An exoskeleton's main board needs a housing on the shelf behind the wearer's pelvis. The board is 118 × 64 mm with M3 holes on 108 × 54, and stands upright across the back; its wires leave their plugs 17.6 mm over the board, and then turn down through a row of grommets. Measured from the crossbeam in front: screws of 2.9 mm come up through the shelf at 29 and 43 mm, 63 to each side. The grommets stand at 49 mm, out to 48 on each side, and a resistor of 16 × 21 mm lies on the shelf at 29.5 mm. The battery begins at 67 mm. Two push buttons for 12 mm holes, 23 mm deep, must be reachable from above. Indoor use, with the board accessible from behind; 20 a year.

Board, feet, lid and buttons all want bosses or holes in different directions. In bent sheet each would be a loose spacer; printed in nylon they are part of the box.

It is 140 wide, 76 high and 52 deep, with 2.2 mm walls, and open behind for a lid. The depth follows from the wires: the board stands 6.5 mm behind the case's front face, the plugs' wires need 17.6 mm over it, and a bend of some 16 mm brings them over the grommets. The case ends 59 mm behind the beam, which leaves 8 mm for lid and screw heads before the battery.

Eight posts, four for the board and four for the lid, take M3 threaded inserts, since these screws are undone in service. The four feet are rarely undone, and take tapping screws straight into 2.3 mm holes. The floor is cut away round grommets and resistor, and the buttons sit in the top.

The model, in FreeCAD:

```python
"""Controller case.

Drawn about the point between the wearer's hips: x points back, y to his right and z up. The crossbeam's rear face, from which
the brief measures, is at x = 179. The tray is the brief's shelf, and its top is at z = 100.
"""

import FreeCAD as App
import Part
from FreeCAD import Vector

TRAY_T = 4
TRAY_Z = 96
CASE_X, CASE_HALF, CASE_H, CASE_WALL = (186, 238), 70, 76, 2.2
MAIN_HOLES = (108, 54)
MAIN_X = 192.5
BUTTON_X = 225
BUTTONS = {"Power": -40, "Start": -18}
BUTTON_D = 12
RESISTOR_AT, RESISTOR = (208.5, 0), (16, 21, 5)  # the brake resistor, for which the tray is the heat sink
CABLE_X = 228
CABLE_HOLES = (-48, -29, -10, 10, 29, 48)
DECK_Z = TRAY_Z + TRAY_T
INSERT_D = {3: 4, 4: 5, 6: 7}
TAPPER_PILOT = 2.3
UP = Vector(0, 0, 1)
DOWN = Vector(0, 0, -1)
AFT = Vector(1, 0, 0)
FORE = Vector(-1, 0, 0)


def rods(d, length, points, way=UP):
    return [Part.makeCylinder(d / 2, length, Vector(*point), way) for point in points]


def rounded_box(length, width, height, corner, radius, axis):
    """A box whose edges along the axis are rounded."""
    box = Part.makeBox(length, width, height, corner)
    edges = [e for e in box.Edges if abs(e.tangentAt(e.FirstParameter).dot(axis)) > 0.99]
    return box.makeFillet(radius, edges)


def case_feet(z):
    return [(x, y, z) for x in (CASE_X[0] + 22, CASE_X[1] - 16) for y in (7 - CASE_HALF, CASE_HALF - 7)]


CASE_MID = DECK_Z + CASE_H / 2


def case_posts(x):
    return [(x, y, CASE_MID + z) for y in (5 - CASE_HALF, CASE_HALF - 5) for z in (5 - CASE_H / 2, CASE_H / 2 - 5)]


def board_screws(x):
    return [(x, y / 2, CASE_MID + z / 2) for y in (-MAIN_HOLES[0], MAIN_HOLES[0]) for z in (-MAIN_HOLES[1], MAIN_HOLES[1])]


def case_block(x, length, inset=0):
    corner = Vector(x, inset - CASE_HALF, DECK_Z + inset)
    return rounded_box(length, 2 * (CASE_HALF - inset), CASE_H - 2 * inset, corner, 5 - inset, AFT)


front, back = CASE_X
case = case_block(front, back - front)
case = case.cut(case_block(front + CASE_WALL, back - front, CASE_WALL))
case = case.multiFuse(
    rods(8, 11, case_posts(back), FORE)
    + rods(8, MAIN_X - front - 1, board_screws(front + 1), AFT)
    + rods(7, 10, case_feet(DECK_Z))
).removeSplitter()
case = case.cut(
    rods(INSERT_D[3], 8, case_posts(back), FORE)
    + rods(INSERT_D[3], 5.3, board_screws(MAIN_X), FORE)
    + rods(BUTTON_D + 0.3, CASE_WALL, [(BUTTON_X, y, DECK_Z + CASE_H) for y in BUTTONS.values()], DOWN)
    + rods(TAPPER_PILOT, 9, case_feet(DECK_Z), UP)
)

# round the tray's grommets and the brake resistor
cable_width = 2 * CABLE_HOLES[-1] + 18
cable_opening = rounded_box(40, cable_width, CASE_WALL, Vector(CABLE_X - 9, -cable_width / 2, DECK_Z), 8, UP)
resistor_length, resistor_width = RESISTOR[0] + 20, RESISTOR[1] + 20
resistor_corner = Vector(RESISTOR_AT[0] + 5 - resistor_length / 2, RESISTOR_AT[1] + 5 - resistor_width / 2, DECK_Z)
resistor_opening = rounded_box(resistor_length, resistor_width, CASE_WALL, resistor_corner, 4, UP)
case = case.cut(cable_opening).cut(resistor_opening)

result = case.removeSplitter()
Part.show(result)
```
